This fixed half of a drone's fold joint carries an arm that swings 85 degrees down about a 5 mm pin with a 7 mm head and a 7 mm clip 14.2 mm apart, 9 mm below the arm's centre line; inward from the pin, 8 mm wide clamps grip a 30 mm diameter at 104 and 130 mm, each with a 3 mm dowel from below, and a 25 mm cable bush ends at 88 mm. The moving half has a tongue 8.8 mm wide, a joint face 2 mm outside the pin and, on that face, a key 7 mm wide that enters the cable way by 5 mm, its top rounded to a radius of 8.6 mm about the harness's centre, and its M32 x 1.5 locking collar, when seated, has its 32.6 mm smooth mouth 17 mm inside the pin and its thread 5 mm further out. Thrust brings 17 N m upward at the fold and 25 N m at the outer clamp, a 9 mm harness crosses 4 mm above the centre line with 19 mm of slack to stow, one arm takes an M6 x 0.75 aerial from below, spray gets in, and 600 are needed a year.

Most of the part is round, so it is turned from aluminium 7075-T6 and then milled, tumbled and anodised.

Thrust closes the joint. I relieve the face by 0.2 mm below a line 7 mm above centre, so only its top bears, about 20 mm from the pin. The force there is 17 / 0.020 = 850 N. The fork's two 2.5 mm cheeks take it from the pin at 850 / (2 × 2.5 × 5) = 34 MPa. The slot is 9 mm wide, 0.2 mm more than the tongue.

The root is a tube with a 25 mm bore. At the outer clamp it sees about 20 MPa, with the dowel hole allowed for. Further out the bore narrows to 23 mm, which stops the cable bush and leaves 52 mm of length for slack; a 2.5 mm hole drains it.

A groove behind the thread holds an O-ring that drags on the collar's mouth, and a fine ring at 17 mm shows when the collar is home. All four stubs have the aerial's thread, so one part serves every arm.

The model, in CadQuery:

```python
"""Hinge stub. The fixed half of the fold joint."""

import math
import cadquery as cq

PIN_REACH, PIN_DROP = 202, 9  # fold pin: out from the centre, and under the centre line
EDGE = 0.5  # lead-in and edge break
CLAMP_REACH = (72, 98)
DOWEL_D = 3
STUB_D, STUB_BORE, STUB_START, STUB_FLOOR = 30, 25, -136, -36
STUB_STEP, SLACK_BORE, DRAIN_X, DRAIN_D = -88, 23, -40, 2.5  # shoulder for the root bush, and the drained room for the slack of the harness
WITNESS_W, WITNESS_DEPTH = 0.7, 0.4  # the mouth of a seated collar stands at this ring
LOCK_THREAD = 32
THREAD_FROM, THREAD_TO, SEAL_END, SEAL_D, LAND_END = -6, -13.5, -16, 29, -22
FACE_X, SLOT_X, SLOT_W, FORK_W, FORK_R, FORK_TOP, STEP_Z = 2, -5, 9, 14, 5, -5, -3.5
PAD_Z, FACE_RELIEF = 7, 0.2  # only the top of the joint face bears, far from the pin
FORK_RUN_OUT = 70  # where the round of the fork leaves along its tangent
WAY_Z = 4
STUB_WAY = 18
CORNER_R = 2
FLANGE_X = 8
PIN_D = 5
EYE_EDGE = 0.3
COLLAR_D, COLLAR_L, COLLAR_X, COLLAR_LIP = 36, 27, 7, 2
COLLAR_TRAVEL = COLLAR_X + COLLAR_L - COLLAR_LIP - FLANGE_X
AERIAL_X = -31
AERIAL_THREAD = 6
AERIAL_SEAT = 14.6


def polar(radius, angle):
    return radius * math.cos(math.radians(angle)), radius * math.sin(math.radians(angle))


def barrel(d, start, end, edge=EDGE):
    """An outside diameter with both edges broken; a negative edge gives a bore with lead-ins."""
    return [(d / 2 - edge, start), (d / 2, start + abs(edge)), (d / 2, end - abs(edge)), (d / 2 - edge, end)]


def lead_in(d, mouth, inward, edge=EDGE):
    return cq.Solid.makeCone(d / 2 + edge, d / 2, edge, cq.Vector(*mouth), cq.Vector(*inward))


def groove(root, ends):
    """A square groove round a turned piece."""
    low, high = ends
    return cq.Workplane("YZ", origin=(low, 0, 0)).circle(2 * root).circle(root / 2).extrude(high - low)


STUB_OUTSIDE = [*barrel(STUB_D, STUB_START, 0)[:2], (STUB_D / 2, LAND_END - 1), (LOCK_THREAD / 2, LAND_END), (LOCK_THREAD / 2, THREAD_FROM - 1),
                (STUB_D / 2, THREAD_FROM), (STUB_D / 2, FORK_R)]
STUB_INSIDE = [(SLACK_BORE / 2, STUB_FLOOR), (SLACK_BORE / 2, STUB_STEP), (STUB_BORE / 2, STUB_STEP), *barrel(STUB_BORE, STUB_START, 0, -EDGE)[1::-1]]
WITNESS = (LOCK_THREAD - 2 * WITNESS_DEPTH, (COLLAR_X - COLLAR_TRAVEL - WITNESS_W, COLLAR_X - COLLAR_TRAVEL))
PIN_AT = (0, -PIN_DROP)
FORK_ARC = math.degrees(math.asin((FORK_TOP + PIN_DROP) / FORK_R))


def fork_profile():
    """The end of the fork about the pin: start, middle and end of its round, and the end of the run-out."""
    start, middle, end = [cq.Vector(*PIN_AT) + cq.Vector(*polar(FORK_R, a)) for a in (FORK_ARC, 0, -FORK_RUN_OUT)]
    return start, middle, end, end + cq.Vector(*polar(FORK_R, -FORK_RUN_OUT - 90))


start, middle, end, run_out = fork_profile()

stub = (
    cq.Workplane("XZ")
    .polyline([(x, r) for r, x in [(0, STUB_FLOOR), *STUB_INSIDE, *STUB_OUTSIDE, (0, FORK_R)]])
    .close()
    .revolve(360, (0, 0, 0), (1, 0, 0))
    .cut(groove(SEAL_D, (SEAL_END, THREAD_TO)))
    .cut(groove(*WITNESS))
)

# joint face, leaving the fork
fork = cq.Workplane("YZ").center(0, FORK_TOP - STUB_D / 2).rect(FORK_W, STUB_D).extrude(2 * FORK_R, both=True)
joint_face = cq.Workplane("YZ", origin=(FACE_X, 0, 0)).circle(COLLAR_D / 2).extrude(FORK_R)
stub = stub.cut(joint_face.cut(fork))

# relief under the pad
relief = (
    cq.Workplane("YZ", origin=(FACE_X, 0, PAD_Z - COLLAR_D / 2))
    .rect(COLLAR_D, COLLAR_D)
    .extrude(-FACE_RELIEF)
)
stub = stub.cut(relief.cut(fork))

# slot, and seats for the pin's head and clip
slot = cq.Workplane("YZ", origin=(SLOT_X, 0, WAY_Z - STUB_D / 2)).rect(SLOT_W, STUB_D).extrude(3 * FORK_R)
stub = stub.cut(slot)
for side in (1, -1):
    seat = (
        cq.Workplane("YZ", origin=(SLOT_X, side * (FORK_W + STUB_D) / 2, STEP_Z - STUB_D / 2))
        .rect(STUB_D, STUB_D)
        .extrude(3 * FORK_R)
        .edges("|X")
        .fillet(CORNER_R)
    )
    stub = stub.cut(seat)

fork_end = (
    cq.Workplane("XZ")
    .moveTo(start.x, start.y)
    .threePointArc((middle.x, middle.y), (end.x, end.y))
    .lineTo(run_out.x, run_out.y)
    .lineTo(2 * FORK_R, run_out.y)
    .lineTo(2 * FORK_R, start.y)
    .close()
    .extrude(FORK_W, both=True)
)
stub = stub.cut(fork_end)

# lead-in for the tongue
tongue_lead_in = (
    cq.Workplane("XY", origin=(0, 0, FORK_TOP))
    .polyline([(FORK_R - back, side * (SLOT_W / 2 + EDGE - back)) for back, side in ((0, 1), (EDGE, 1), (EDGE, -1), (0, -1))])
    .close()
    .extrude(-STUB_D)
)
stub = stub.cut(tongue_lead_in)

way = cq.Workplane("YZ", origin=(FORK_R, 0, WAY_Z)).circle(STUB_WAY / 2).extrude(-(FORK_R - STUB_FLOOR + 1))
stub = stub.cut(way).cut(lead_in(STUB_WAY, (FACE_X, 0, WAY_Z), (-1, 0, 0)))

pin_hole = cq.Workplane("XZ", origin=(0, FORK_W / 2, -PIN_DROP)).circle(PIN_D / 2).extrude(FORK_W)
stub = stub.cut(pin_hole).cut(lead_in(PIN_D, (0, FORK_W / 2, -PIN_DROP), (0, -1, 0), EYE_EDGE))

# dowel holes
dowel_holes = (
    cq.Workplane("XY", origin=(0, 0, -STUB_BORE / 2 + 1))
    .pushPoints([(reach - PIN_REACH, 0) for reach in CLAMP_REACH])
    .circle((DOWEL_D + 0.1) / 2)
    .extrude(-4)
)
drain = cq.Workplane("XY", origin=(DRAIN_X, 0, 0)).circle(DRAIN_D / 2).extrude(-STUB_D)
stub = stub.cut(dowel_holes).cut(drain)

# takes the aerial on one arm
aerial_hole = cq.Workplane("XY", origin=(AERIAL_X, 0, 0)).circle(AERIAL_THREAD / 2).extrude(-STUB_D)
aerial_seat = cq.Workplane("XY", origin=(AERIAL_X, 0, -AERIAL_SEAT)).circle(10 / 2).extrude(-1)
stub = stub.cut(aerial_hole).cut(aerial_seat)

result = stub
```
